An exhaust pipe leaves a cabinet through an opening much wider than the pipe. Two identical pieces, set opposite each other, are to close that opening and steady the pipe against the sideways pull of a pump hose.

- The pipe is 38.1 mm in diameter, with a fixed 55 mm flange at each end. It is in place before the pieces are fastened.
- The panel is 3 mm aluminium with a 58 mm opening round the pipe's axis.
- Fixing points in the panel, from that axis: 38 mm to the left, 38 mm to the right, and 35.5 mm above. Each is an upright slot for an M4 screw, and lets the screw sit up to 6 mm higher to suit the pipe.
- The pieces lie behind the panel. A side tube leaves the pipe about 24 mm behind the panel's inner face, and screws and nuts must also fit in front of it.
- Indoor air, no vacuum load.
- 80 pieces a year, for 40 cabinets.

A closed ring cannot pass the pipe's 55 mm flanges, so the collar is split, and both halves come from one laser program. They are flat 3 mm 5052 sheet with no bends.

Each half is part of a disc of 46 mm radius, with a half-round notch of 19.25 mm radius. That leaves 0.2 mm round the pipe, close enough to steady it. The halves lie one on the other, the second turned by 180 degrees, and together, seen along the pipe, they cover the gap between it and the 58 mm opening. The sheets alone don't close it: the upper half lies on the panel, so the lower one stands 3 mm off it, which would leave a slot of 3 mm open below the pipe. A strip of soft silicone foam, 4 mm thick and squeezed to 3 mm, fills this slot. It is cut 13 mm wide to the lower half's round rim, and glued to its panel side between the upper half's ears, where it also covers the empty hole. With the pipe 6 mm higher, the opening's lower edge comes 35 mm from the pipe's axis, and the strip still has 11 mm of its width on the panel. It is a piece of its own, one for each cabinet, so the two sheets stay alike. The model below lays it beside the half, at its free thickness.

Two ears reach 8 mm past the pipe's axis, so that the holes at 38 mm left and right have metal all round and the same two screws pass through both halves. Between the ears the sheet is cut away 60 mm wide. The ears thus stay outside the opening, and the half drops over the pipe from the side.

A third hole, 35.5 mm from the axis, fixes the upper half to the panel. In the lower half it stays empty, which costs less than a second shape. All holes are 4.5 mm, with at least 5.7 mm of metal to the edge.

CAD program (OpenSCAD, mm):

```openscad
// Collar half, and the foam strip for the lower one of each pair.

$fn = 96;

SKIN = 3;
EXHAUST_HOLE = 58;
COLLAR_SCREW_R = 38;
PIPE_D = 38.1;
CLEAR_M4 = 4.5;
COLLAR_SCREWS = [[-COLLAR_SCREW_R, 0], [COLLAR_SCREW_R, 0], [0, COLLAR_SCREW_R - 2.5]];
FOAM_T = 4;  // free; the screws squeeze it to SKIN
FOAM_W = 13;

module collar_half() {
    linear_extrude(SKIN)
        difference() {
            circle(COLLAR_SCREW_R + 8, $fn = 192);
            translate([-50, -58])
                square([100, 50]);
            translate([-(EXHAUST_HOLE + 2) / 2, -20])
                square([EXHAUST_HOLE + 2, 20]);
            circle(PIPE_D / 2 + 0.2);
            for (p = COLLAR_SCREWS)
                translate(p)
                    circle(CLEAR_M4 / 2);
        }
}

// Glued to the lower half's panel side; its ends meet the upper half's ears.
module foam_strip() {
    linear_extrude(FOAM_T)
        difference() {
            circle(COLLAR_SCREW_R + 8, $fn = 192);
            circle(COLLAR_SCREW_R + 8 - FOAM_W, $fn = 192);
            translate([-50, -50])
                square([100, 58]);
        }
}

// Beside the half, as a separate piece.
translate([0, COLLAR_SCREW_R + 8, 0])
    foam_strip();

collar_half();
```
